- Keeps rain out from under a raised plastic dome on a drone's top cover; leads pass through the cover inside it.
- The dome's foot has eight corners, in mm from the aircraft's centre: (±30.1, -144.5), (±33.9, -142.5), (±78.5, -78.8), (±38.7, -33.4). The foot is 2 to 3.1 mm wide, measured inward.
- The cover below is flat. With the screws tight, the gap between the two is 1 mm, set by four 6 mm bosses at (±44.5, -107) and (±44.5, -67).
- Outdoor use; 400 a year.

Since the bosses fix the gap at 1 mm, the gasket's thickness sets its squeeze. Foam 1.5 mm thick is pressed by a third, enough to take up small errors in two moulded faces without bowing the dome between its screws.

The outside follows the dome's foot. The band is 4 mm wide, so it covers the widest part of the foot, 3.1 mm, with some left for placing it by hand. It stays well clear of the bosses, the nearest of which begins 8.7 mm inside the outline.

It is die-cut from sheet as one closed ring, so there is no joint to leak.

The part in OpenSCAD (millimetres):

```openscad
// Dome gasket.

$fn = 96;

dome_plan = [[30.1, -144.5], [33.9, -142.5], [78.5, -78.8], [38.7, -33.4]];
gasket_t = 1.5;
gasket_w = 4;
eps = 0.01;

// A whole outline, anticlockwise, from its +x half.
function both_sides(half) = concat(
    half,
    [for (i = [len(half) - 1 : -1 : 0]) [-half[i][0], half[i][1]]]
);

module gasket() {
    difference() {
        linear_extrude(height = gasket_t)
            polygon(both_sides(dome_plan));
        translate([0, 0, -eps])
            linear_extrude(height = gasket_t + 2 * eps)
                offset(delta = -gasket_w)
                    polygon(both_sides(dome_plan));
    }
}

gasket();
```
